Air hoses and motor leads leave a robot's rear bay in one bundle, 18 mm thick, and climb past the rear rail. Robots that ram from behind could tear them. A shield on the rail keeps them off.

- Rail: 25 mm square aluminium tube with 3 mm walls. Its top is the height datum and its middle the datum fore and aft.
- The rail has two 4.5 mm holes in its top wall, 90 mm apart, 3.5 mm behind the rail's middle. Screws come up through them from inside the rail.
- The bundle's middle passes about 55 mm ahead of the rail's holes, and its top rises from below the rail to about 37 mm above it within the shield's width.
- Room: 150 mm along the rail, 12 mm behind the middle of the rail.
- Load: 360 N forwards at the top edge.
- The team wants to see the hoses through it.
- One a year.

It has to be clear and to survive a blow, which points to polycarbonate; acrylic would crack at the threads. The guard is a plain strip, 136 mm long, 50 mm high and 10 mm thick, sawn to size. Its height covers the bundle's climb with about 13 mm to spare.

Screws from inside the rail thread straight into its lower edge, so there is no bracket. The thickness follows from that: 10 mm leaves 3 mm beside each M4 thread. The threads are 12 mm deep, and a 12 mm screw uses 9 mm of that after the rail's wall.

A push of 360 N at the top makes 18 N m. On a 5 mm lever that puts 1.8 kN in each screw, roughly 20 MPa of shear in the plastic thread, which polycarbonate bears for a short knock. The strip itself bends with only 8 MPa.

CAD program (OpenSCAD, mm):

```openscad
// Hose guard. Keeps other robots off the hoses where they leave the chassis.
//
// x points to the rear, z up. The origin is the strip's middle, 25 above the rail's top and 3.5 behind the rail's middle.

$fn = 96;

HOSE_GUARD = [10, 136, 50];
HOSE_GUARD_SCREW = 45;
eps = 0.01;

h = HOSE_GUARD[2];
screw_d = 4;
screw_depth = 12;

difference() {
    cube(HOSE_GUARD, center = true);
    for (k = [-1, 1])
        translate([0, k * HOSE_GUARD_SCREW, -h / 2 - eps])
            cylinder(d = screw_d, h = screw_depth + eps);
}
```
